This arm carries the left side of a dishwasher door that swings down 90° to the front. Origin on the pivot axis; y to the rear, z up, x from the machine's centre; door shut.
- Fixed pivot screw at the origin and fixed stop screw at y 38, z 0, both with 10 mm shoulders. The arm must stop on the second at 90°, but leave the shut position to the latch.
- A friction bush bears on the arm's inner face at x −287.5. Sprung washers press from outside, beyond x −291 at the furthest.
- The door frame's front face lies at y 10. M5 screws come through it from behind at x −278, z 35 and z 105.
- A balance spring with a 2.1 mm wire hook acts at y 65, z 0, and pulls toward y 430, z −92 with up to 200 N.
- Leaning on the open door puts 30 Nm on this arm, on top of about 9 Nm from the door's own weight, which the spring balances.
- Damp surroundings; 200,000 a year.

One stamping can be hinge, stop, brake face and spring lever, so the arm is 2.5 mm S355: pierced, blanked, bent, tapped and zinc plated against damp.

An arc slot of 38 mm radius runs round the stop screw. It ends at 90°, and runs on 2° past the shut position, so the latch decides where the door rests. Hole and slot are 10.2 mm wide for the 10 mm shoulders. On the stop, 30 Nm / 38 mm gives 790 N.

This arm's whole moment, 39 Nm with its share of the door's weight, passes through the 27 mm neck above the pivot: 39,000 / (2.5 × 27² / 6) = 128 MPa, well below the steel's 355 MPa.

A flange bent inward lies on the door frame and has the two M5 threads, so no loose nuts are needed inside the door. To the rear, a tongue tapers to a 3 mm eye for the spring's hook.

CAD program (CadQuery, mm):

```python
"""Left hinge arm. The origin lies on the pivot axis. The arc slot is both stop and brake, and runs on past the shut door; the rear leg takes the spring."""

import math
import cadquery as cq

FRONT = -298
DOOR_D = 40
M5 = 5
LIP_Z = 160
PIVOT_Y, PIVOT_Z, SLOT_R, LEVER, DOOR_SWING, OVERTRAVEL = -270, LIP_Z, 38, 65, 90, 2
HINGE_X = 287.5
HINGE_T = 2.5
PIVOT_D = 10
EYE = 3
EYE_R = 4.2
LINER_T = 0.5
STILE_T = 1.5
DOOR_FIX_X = 278
HINGE_FIX_Z = (195, 265)


def polar(radius, angle):
    """The point at a radius and an angle in degrees about the pivot."""
    return radius * math.cos(math.radians(angle)), radius * math.sin(math.radians(angle))


face, top, outside = FRONT + DOOR_D - LINER_T - STILE_T - PIVOT_Y, HINGE_FIX_Z[1] - PIVOT_Z + 12, HINGE_X + HINGE_T
root = SLOT_R + 12
neck = (LEVER - root) / 5

# The plate, with a tongue that narrows from its root to the hole for a spring's hook
arm = (
    cq.Workplane("YZ", origin=(HINGE_X, 0, 0))
    .moveTo(-24, top)
    .lineTo(face - 7, top)
    .lineTo(face - 7, 12)
    .lineTo(root, 12)
    .lineTo(LEVER - neck, EYE_R)
    .lineTo(LEVER, EYE_R)
    .threePointArc((LEVER + EYE_R, 0), (LEVER, -EYE_R))
    .lineTo(LEVER - neck, -EYE_R)
    .lineTo(root, -12)
    .lineTo(SLOT_R + 8, -SLOT_R - 8)
    .lineTo(-18, -SLOT_R - 16)
    .lineTo(-24, 0)
    .close()
    .extrude(HINGE_T)
)
for y, z, radius in [
    (-24, top, 5),
    (face - 7, 12, 6),
    (SLOT_R + 8, -SLOT_R - 8, 32),
    (-18, -SLOT_R - 16, 12),
    (-24, 0, 50),
]:
    corner = cq.selectors.NearestToPointSelector((HINGE_X + HINGE_T / 2, y, z))
    arm = arm.edges(corner).fillet(radius)

# The arc slot, the pivot hole and the spring's hole
inner, outer = SLOT_R - PIVOT_D / 2 - 0.1, SLOT_R + PIVOT_D / 2 + 0.1
middle = (OVERTRAVEL - DOOR_SWING) / 2
slot = (
    cq.Workplane("YZ", origin=(HINGE_X, 0, 0))
    .moveTo(*polar(outer, -DOOR_SWING))
    .threePointArc(polar(outer, middle), polar(outer, OVERTRAVEL))
    .tangentArcPoint(polar(inner, OVERTRAVEL), relative=False)
    .threePointArc(polar(inner, middle), polar(inner, -DOOR_SWING))
    .tangentArcPoint(polar(outer, -DOOR_SWING), relative=False)
    .close()
    .extrude(HINGE_T)
)
pivot = cq.Workplane("YZ", origin=(HINGE_X, 0, 0)).circle(PIVOT_D / 2 + 0.1).extrude(HINGE_T)
eye = cq.Workplane("YZ", origin=(HINGE_X, 0, 0)).center(LEVER, 0).circle(EYE / 2).extrude(HINGE_T)
arm = arm.cut(slot).cut(pivot).cut(eye)

# The bent flange that is screwed to the door
bottom = HINGE_FIX_Z[0] - PIVOT_Z - 12
flange = (
    cq.Workplane("XY", origin=(0, 0, bottom))
    .moveTo(outside, face - 9)
    .lineTo(outside, face - 2 * HINGE_T)
    .tangentArcPoint((-2 * HINGE_T, 2 * HINGE_T))
    .lineTo(DOOR_FIX_X - 8, face)
    .lineTo(DOOR_FIX_X - 8, face - HINGE_T)
    .lineTo(outside - 2 * HINGE_T, face - HINGE_T)
    .tangentArcPoint((HINGE_T, -HINGE_T))
    .lineTo(HINGE_X, face - 9)
    .close()
    .extrude(top - bottom)
)
screws = (
    cq.Workplane("XZ")
    .pushPoints([(DOOR_FIX_X, z - PIVOT_Z) for z in HINGE_FIX_Z])
    .circle(M5 / 2)
    .extrude(-20)
)
arm = arm.union(flange).cut(screws)

result = arm.mirror("YZ")
```
